The hob carriage of our gear hobbing machine slides 300 mm up and down a cast-iron column, and something must stop it from tipping off. We need one piece for each side, 240 a year.

Take the rear face of the column's way as datum. The way's outer edge stands 235 mm from the middle, the neck behind it 205 mm. The column's wall lies 25 mm behind the datum. The carriage is 370 mm high and offers a machined seat 0.04 mm behind the datum, out to 265 mm from the middle. The seat starts at 235 mm on one side and at 245 mm on the other, where there is a gib. In front of it the carriage is solid for 100 mm and can be reached from its front.

The 6 kN cut, 330 mm ahead of the feed screw, and the carriage's weight pull up to about 4 kN on each side. Oil and fine chips are present.

The bar has to reach behind the way and fit into 25 mm of depth. It is 370 x 56 x 20 mm: as long as the carriage, flush with its side at 265 mm, and 4 mm clear of the neck. That puts 26 mm of its width behind the way, and 4,000 / (26 x 370) is 0.4 MPa.

Tipping loads one end most. If the last third takes everything, bending along the line of screws is 4,000 x 32 / (111 x 20² / 6) = 17 MPa, which is little for grey iron.

Only 5 mm remain between the bar and the column's wall, too little for screw heads. So the bar has three M12 holes tapped through it, 150 mm apart, and the screws come from the carriage's front. The carriage's seat sets the play, so the bar's face is simply flat. The holes are symmetrical, and one piece serves both sides.

GJL-300 slides well on an oiled iron way. Milling it from continuously cast bar needs no pattern.

The model, in CadQuery:

```python
"""Carriage keeper, drawn lying flat.

z = 0 is the face that bears on the carriage's seat, 0.04 mm behind the datum; z points to the column's wall.
x runs along the carriage's height, from its middle; y points outward, from a line 237 mm from the column's middle.
CARRIAGE_Z gives the heights of the carriage's ends above the floor.
"""

import cadquery as cq

CARRIAGE_Z = (950, 1320)
SCREW_D = 12
CARRIAGE_KEEPER_HOLES = [(x, 17) for x in (-150, 0, 150)]

result = (
    cq.Workplane("XY")
    .rect(CARRIAGE_Z[1] - CARRIAGE_Z[0], 56)
    .pushPoints(CARRIAGE_KEEPER_HOLES)
    .circle(SCREW_D / 2)
    .extrude(20)
)
```
